The battery of our quadcopter lies on this plate: 0.7 kg, 150 by 40 mm, strapped flat, so nothing may stand up under it. At full throttle it presses with 47 N.

From the frame's centre, in mm, M3 posts carry the plate at (±10, ±35.5), at ±15.25, 69.3 ahead, and at ±9.5, 86.3 behind. Two upright camera plates, 2.5 thick and centred at ±10.85, push tabs 1.2 high into its underside, 63 to 66.5 and 41.2 to 44 ahead; from 78.6 ahead they rise past the plate's level. At the tail a soft antenna holder, up to 10.2 wide, rises through the plate's level from 87 behind.

Also needed: cable tie places near the nose and, for shorter packs, a chafe-free way through for the lead and a spare SMA seat. Keep it near 11 g. The shop cannot cut carbon-fibre sheet yet; fit-check sets may come first and stay on the ground. 5,000 a year.

To lie flat under the battery, the eight screws have small countersunk heads, sunk flush. At least 1.2 mm of laminate stands round each.

The middle is a truss 2.5 mm thick. With 47 N halfway along the 71 mm between posts, and 11 mm of width left there, the stress is (47 × 71 / 4) / (11 × 2.5² / 6) = 73 MPa. Carbon-epoxy sheet bears 550 MPa, so flight plates use that; fit-check plates are phenolic laminate.

The camera plates' tabs enter blind pockets 1.4 mm deep, which leaves 1.1 mm and an unbroken top. They are milled from below, then the plate is drilled, countersunk and routed.

The tail is forked to let the antenna holder through. The battery lead has its own window with chamfered edges. Three slanted slots each side, 46 to 61 ahead, take cable ties, and a 7.5 mm hole with two flange slots takes the spare SMA socket. Only a centred pack under 92 mm long leaves the tie slots free: the 150 mm pack reaches 75 ahead and covers them all, so a tie would stand up about 1 mm under it. With that pack the slots stay empty and the ties go round the camera plates, below this one. The camera plates' designer is asked for a bar along their top, open beneath, whose upper edge stays 1.7 mm under this plate from 49 to 62 ahead. That passes two ties a side, 2.5 mm wide and about 1.1 mm thick, with their heads beside the bar.

The part in CadQuery (millimetres):

```python
"""Top plate."""

import math
import cadquery as cq

PLATE_T = 2.5  # this plate, and the side plates that hold the camera
EDGE = 0.3  # chamfer on both faces of every outline
CORNER_R = 0.8  # least inside radius
M3 = 3
M3_CLEAR = 3.2
SUNK_H = 1.65
SINK_D = 5.6  # its recess: a short bore, then the 90 degree cone
SINK_LAND = SUNK_H - (SINK_D - M3) / 2
POST = (10, 35.5)  # the four posts nearest the middle
NOSE = (15.25, -69.3)
TAIL = (9.5, 86.3)
TOP = [(0, -69.5, 0), (8.3, -69.5, 8.2), (9.3, -78.3, 0.8), (12.6, -78.3, 3), (19, -73.4, 9), (20.1, -66, 1.5), (15, -61.7, 3), (15, -41.2, 2),
       (16.6, -39.2, 2), (15.7, -31, 2), (13.3, -28.8, 2), (13.3, -6, 5), (13.9, -3.5, 5), (13.9, 4.5, 5), (13.3, 7, 5), (13.3, 28.5, 2),
       (15.3, 31, 2), (16.5, 39, 1.5), (12.4, 44.3, 3), (10, 70.5, 2), (15.4, 77.7, 1.5), (13.1, 90.9, 2), (8, 93.4, 1), (6.4, 93.2, 0.6), (4.8, 84.7, 1.5), (0, 81.8, 2)]
TOP_SIDE_WINDOW = [(6.6, -68.6, 0.8), (8.2, -59.5, 1), (6.3, -56.9, 0.8), (1.8, -61.3, 1), (3, -65.7, 1)]
TOP_CROSS_WINDOW = [(0, -44, 0), (7.8, -44, 0.9), (7.7, -41.9, 0.9), (0, -38.8, 2)]
TOP_LEAD_WINDOW = [(0, 38.7, 1.5), (6.4, 43, 1.5), (4, 65, 1.5), (0, 66.8, 2)]  # passes the battery lead, so its edges are chamfered
TRUSS_Y = 0.5  # the truss is four mirror images about this line and the spine
TRUSS = [
    [(1.4, 1.4, 0.8), (10.3, 1.4, 0.8), (1.4, 12, 0.8)],
    [(9.4, 5.7, 0.8), (9.4, 24.3, 0.8), (1.7, 14.8, 0.8)],
    [(1.4, 17.6, 0.8), (9.9, 28.1, 0.8), (1.4, 36, 0.8)]]
TIE_X, TIE_Y, TIE_PITCH, TIE_COUNT, TIE_L, TIE_W, TIE_ANGLE = 11, -59.7, 6, 3, 3.6, 1.8, 30  # for packs under 92 mm; under longer ones the ties go round the side plates
AERIAL_Y, AERIAL_D = 75, 7.5  # passes an SMA socket
FLANGE_X, FLANGE_L, FLANGE_W = 6, 2.8, 2.1  # M2 slots of a two-hole SMA flange
CAMERA_GAP = 19.2  # takes a 19 mm micro camera
SIDE_X = (CAMERA_GAP + PLATE_T) / 2
TAB_PLAY = 0.1  # along the pockets
TOP_TABS = [(-66.5, -63), (-44, -41.2)]  # in blind pockets of the top plate, clear of its countersinks
POCKET_DEPTH = 1.4
SLOT_W = PLATE_T + 0.2  # width of the tabs' pockets, which take the thickest sheet; along, a pocket's round corners meet the tab's chamfers


def pair(place):
    """A place on the left side and its twin on the right."""
    return [place, (-place[0], place[1])]


def four(place):
    """A place at the rear left and its three mirror images."""
    return pair(place) + pair((place[0], -place[1]))


def whole(half):
    """The corners of a half outline, and back along the other side."""
    return half + [(-x, y, r) for x, y, r in reversed(half) if x]


def contour(corners):
    """A closed outline through corners (x, y, radius): straight lines, and an arc in each corner."""
    spots = [cq.Vector(x, y) for x, y, _ in corners]
    outline = cq.Workplane("XY")
    for k, (_, _, radius) in enumerate(corners):
        spot = spots[k]
        back, ahead = (spots[k - 1] - spot).normalized(), (spots[(k + 1) % len(spots)] - spot).normalized()
        half_angle = back.getAngle(ahead) / 2
        leg = radius / math.tan(half_angle)
        start, end = spot + back * leg, spot + ahead * leg
        outline = outline.lineTo(start.x, start.y) if k else outline.moveTo(start.x, start.y)
        if radius:
            middle = spot + (back + ahead).normalized() * (radius / math.sin(half_angle) - radius)
            outline = outline.threePointArc((middle.x, middle.y), (end.x, end.y))
    return outline.close()


plate = (
    contour(whole(TOP)).extrude(PLATE_T)
    .cut(contour(whole(TOP_LEAD_WINDOW)).extrude(PLATE_T))
    .faces("<Z or >Z").edges().chamfer(EDGE)
)

windows = contour(TOP_SIDE_WINDOW).extrude(PLATE_T)
for corners in TRUSS:
    window = contour(corners).extrude(PLATE_T).translate((0, TRUSS_Y, 0))
    windows = windows.union(window).union(window.mirror("XZ", (0, TRUSS_Y, 0)))
ties = (
    cq.Workplane("XY")
    .pushPoints([(TIE_X, TIE_Y + k * TIE_PITCH) for k in range(TIE_COUNT)])
    .slot2D(TIE_L, TIE_W, -TIE_ANGLE)
    .extrude(PLATE_T)
)
flange = cq.Workplane("XY").center(FLANGE_X, AERIAL_Y).slot2D(FLANGE_L, FLANGE_W, 90).extrude(PLATE_T)
windows = windows.union(ties).union(flange)
plate = (
    plate.cut(windows)
    .cut(windows.mirror("YZ"))
    .cut(contour(whole(TOP_CROSS_WINDOW)).extrude(PLATE_T))
    .cut(cq.Workplane("XY").center(0, AERIAL_Y).circle(AERIAL_D / 2).extrude(PLATE_T))
)

# pockets for the side plates' tabs, with a lead-in
for front, rear in TOP_TABS:
    length = rear - front + 2 * EDGE + TAB_PLAY
    for x, y in pair((SIDE_X, (front + rear) / 2)):
        pocket = (
            cq.Workplane("XY", origin=(x, y, 0))
            .rect(SLOT_W, length)
            .extrude(POCKET_DEPTH)
            .edges("|Z").fillet(CORNER_R)
        )
        dx, dy = SLOT_W / 2 + EDGE, length / 2 + EDGE
        mouth = cq.selectors.BoxSelector((x - dx, y - dy, -EDGE), (x + dx, y + dy, EDGE))
        plate = plate.cut(pocket).edges(mouth).chamfer(EDGE)

screws = four(POST) + pair(NOSE) + pair(TAIL)
result = (
    plate
    .copyWorkplane(cq.Workplane("XY", origin=(0, 0, PLATE_T)))
    .pushPoints(screws)
    .hole(SINK_D, SINK_LAND)
    .copyWorkplane(cq.Workplane("XY", origin=(0, 0, PLATE_T - SINK_LAND)))
    .pushPoints(screws)
    .cskHole(M3_CLEAR, SINK_D, 90)
)
```
